A small wheeled robot has a sprung drive axle that hinges under its base plate. One bracket on each side holds the hinge pin.

- The plate's underside is 130 mm above the floor. It has two 6.6 mm holes for M6 bolts, 196 mm from the robot's centre plane and 13 mm either side of the pin's line.
- The pin's axis runs across the robot, 96 mm below the plate.
- The pin is a shoulder screw with a 10 mm shoulder and an M8 thread 13 mm long. Its shoulder seats on the bracket's outer face, and a 6.8 mm high nut holds it behind.
- The axle's bush has a flange whose inner face lies 221 mm from the centre plane, give or take 1 mm. It needs 0.3 mm of play.
- One bracket may take 100 N sideways at the pin, or 100 N fore and aft.
- Stay at least 15 mm above the floor, and 145 mm from the centre plane, where castors swivel.
- Indoor use; 48 a year.

The pin hangs 96 mm below its support and is pushed sideways, so this is a short cantilever. An L of 4.76 mm mild steel, laser cut and folded once, does it without a weld; zinc plating suits indoor use.

The leg's outer face stands 220.7 mm from the centre plane, which leaves the flange its 0.3 mm. Welded axles vary, so the bolt holes are slots that let the bracket slide 1 mm each way before it is tightened.

At the start of the bend, 100 N x 86.5 mm acts on a section 44 mm wide: 8.65 N m / 166 mm³ = 52 MPa, far below the 235 MPa yield. The bending falls toward the pin, so the leg narrows from 44 mm to 26 at its foot. It ends 13 mm below the pin and 21 mm above the floor.

The sheet and the 6.8 mm nut together take 11.6 mm of the 13 mm thread. The pin's hole is 8.2 mm, so the M8 thread has little room to shift.

The model, in CadQuery:

```python
"""Pivot bracket. Slides on its bolts until the flange of the bush has its play."""

import cadquery as cq

PLATE = 4.76
CLEAR = {3: 3.4, 4: 4.5, 5: 5.5, 6: 6.6, 8: 9}  # clearance holes
BASE_Z = 130
GEAR_X = 172
BLOCK_L = 50
PIVOT_Z = 34
PIVOT_THREAD = (8, 13)
PIVOT_BUSH = (12, 9, 18, 1)
PIVOT_PLAY = 0.3
PIVOT_FOOT, PIVOT_W, PIVOT_END, PIVOT_BOLT, PIVOT_SLIDE = 182, 44, 13, (196, 13), 1
SWING_X = GEAR_X + BLOCK_L

PIVOT_FACE = SWING_X - PIVOT_BUSH[3] - PIVOT_PLAY

w, shoulder, end = PIVOT_W / 2, BASE_Z - 30, PIVOT_Z - PIVOT_END

# The folded sheet
sheet = (
    cq.Workplane("XZ")
    .moveTo(PIVOT_FOOT, BASE_Z)
    .lineTo(PIVOT_FACE - 2 * PLATE, BASE_Z)
    .tangentArcPoint((2 * PLATE, -2 * PLATE))
    .lineTo(PIVOT_FACE, end)
    .lineTo(PIVOT_FACE - PLATE, end)
    .lineTo(PIVOT_FACE - PLATE, BASE_Z - 2 * PLATE)
    .tangentArcPoint((-PLATE, PLATE))
    .lineTo(PIVOT_FOOT, BASE_Z - PLATE)
    .close()
    .extrude(w, both=True)
)

# Its outline, seen along the pivot
side = [(w, BASE_Z + 20), (w, shoulder), (PIVOT_END, end)]
outline = (
    cq.Workplane("YZ")
    .polyline(side + [(-y, z) for y, z in side[::-1]])
    .close()
    .extrude(SWING_X)
    .edges("|X")
    .fillet(10)
)

pivot_hole = (
    cq.Workplane("YZ", origin=(PIVOT_FACE, 0, PIVOT_Z))
    .circle((PIVOT_THREAD[0] + 0.2) / 2)
    .extrude(-2 * PLATE)
)

bolt_slots = (
    cq.Workplane("XY", origin=(PIVOT_BOLT[0], 0, BASE_Z))
    .pushPoints([(0, -PIVOT_BOLT[1]), (0, PIVOT_BOLT[1])])
    .slot2D(2 * PIVOT_SLIDE + CLEAR[6], CLEAR[6])
    .extrude(-PLATE)
)

result = (
    sheet.intersect(outline)
    .edges("|Z and <X")
    .fillet(5)
    .cut(pivot_hole)
    .cut(bolt_slots)
)
```
